A reducer's carrier needs a rear end plate that holds the far ends of two cranks and the rear main bearing. Measure from the plate's front face toward the motor.

- Front face rests on two posts with four M8 threads, 14 mm deep, at radius 32 mm, 24° to either side of the posts' middles, and two blind 8 mm dowel holes, 12 deep, at radius 34 mm on those middles
- Posts' middles lie at 90° to the line of the cranks
- Main bearing inner ring, bore 90 mm, from 0 to 11.5 mm, then a 1.5 mm preload ring, 100 mm outside
- Crank bearing cups, 28 mm outside, from 3 to 11 mm at radius 27.5 mm, pushed toward the motor; behind each a 1 mm spacer
- A pinion 22.05 mm across passes the centre at assembly
- Stationary wall at 23.5 mm, room 106 mm across
- Passes 416 N m to the posts in an emergency stop
- Yearly need: 1,500

A slice of continuously cast ductile iron bar gives sound metal at the seats and needs only turning and drilling. The plate is 18.5 mm thick and clears the wall behind by 5 mm. Its shoulder, 100 mm across, stands at 13 mm, where the bearing ring and preload ring end.

Two 8 mm dowels, 30 mm long, can take the torque alone: 416 / (2 × 34 mm) = 6.1 kN each, 122 MPa in shear. The M8 × 20 screws sit in 10 mm deep counterbores, so their heads lie 2 mm below the face and 11.5 mm of screw enters the posts.

Circlip grooves at 12 mm hold cups and spacers. The centre bore is 23 mm. Dowel holes, crank seats and bearing seat are finished with the plate screwed to its own post flange; separate boring would not line the cranks up.

The model, in CadQuery:

```python
"""Support flange."""

import math
import cadquery as cq

CRANK_R = 27.5
CLEARANCE = {4: 4.5, 6: 6.6, 8: 9}
BREAK = 0.3  # chamfer on the mouth of a hole
LEAD_IN = 0.5  # chamfer on a seat
MAIN_BORE = 90
MAIN_W = 12
MAIN_INNER_W = 11.5
MAIN_SEAT_D = MAIN_BORE + 0.02  # m5 on both flanges
TAPER_OD = 28
TAPER_W = 10
CUP_SEAT_D = TAPER_OD - 0.02  # N7
CUP_CLIP = (29.4, 1.2, 4.8, 2.9, 2, 5.4)  # DIN 472 28 x 1.2
CLIP_PLAY = 0.1  # a groove is so much wider than its clip
WASHER_T = 1.5
CASE_AT = 5.5
RING_Z, RING_W = 20.5, 20
RING_AT = CASE_AT + RING_Z
RING_END = RING_AT + RING_W
CENTRE_BORE = 23
POST_TOP = RING_END + MAIN_W - MAIN_INNER_W
POST_SCREW = 8
POST_SCREW_R = 32
POST_SCREW_SPREAD = 24
DOWEL_D = 8
DOWEL_R = 34
DOWEL_TIGHT = DOWEL_D - 0.01
SUPPORT_D, SUPPORT_L = 100, 18.5
MAIN_SPACER_T = 1.5
CRANK_SPACER_T = 1
HEAD_BORE, HEAD_DEPTH = 14, 10
SUPPORT_SHOULDER = MAIN_INNER_W + MAIN_SPACER_T
REAR_CUP_AT = RING_END + WASHER_T + TAPER_W
REAR_CLIP_AT = REAR_CUP_AT + CRANK_SPACER_T


def polar(radius, angle):
    return radius * math.cos(math.radians(angle)), radius * math.sin(math.radians(angle))


CRANKS = [(CRANK_R, 0), (-CRANK_R, 0)]
POST_SCREWS = [polar(POST_SCREW_R, side + k * POST_SCREW_SPREAD) for side in (90, 270) for k in (-1, 1)]
DOWELS = [(0, DOWEL_R), (0, -DOWEL_R)]

rim = (
    cq.Workplane("XY", origin=(0, 0, SUPPORT_SHOULDER))
    .circle(SUPPORT_D / 2)
    .extrude(SUPPORT_L - SUPPORT_SHOULDER)
    .faces("<Z").edges().chamfer(BREAK)
    .faces(">Z").edges().chamfer(0.8)
)
flange = (
    cq.Workplane("XY")
    .circle(MAIN_SEAT_D / 2)
    .extrude(SUPPORT_SHOULDER)
    .faces("<Z").edges().chamfer(LEAD_IN)
    .union(rim)
)

# centre bore and the seats of the taper bearings
flange = (
    flange.faces(">Z").workplane(origin=(0, 0, 0))
    .hole(CENTRE_BORE)
    .faces(">Z").workplane(origin=(0, 0, 0))
    .pushPoints(CRANKS)
    .hole(CUP_SEAT_D)
    .edges("%CIRCLE").filter(lambda e: e.radius() < TAPER_OD / 2)
    .chamfer(LEAD_IN)
)

# dowel holes
flange = (
    flange.faces(">Z").workplane(origin=(0, 0, 0))
    .pushPoints(DOWELS)
    .hole(DOWEL_TIGHT)
    .edges("%CIRCLE").filter(lambda e: e.radius() < DOWEL_D / 2)
    .chamfer(BREAK)
)

# post screws
flange = (
    flange.faces(">Z").workplane(origin=(0, 0, 0))
    .pushPoints(POST_SCREWS)
    .cboreHole(CLEARANCE[POST_SCREW], HEAD_BORE, HEAD_DEPTH)
)

# circlip grooves in the bearing seats
grooves = (
    cq.Workplane("XY", origin=(0, 0, REAR_CLIP_AT - POST_TOP))
    .pushPoints(CRANKS)
    .circle(CUP_CLIP[0] / 2)
    .extrude(CUP_CLIP[1] + CLIP_PLAY)
)

result = flange.cut(grooves)
```
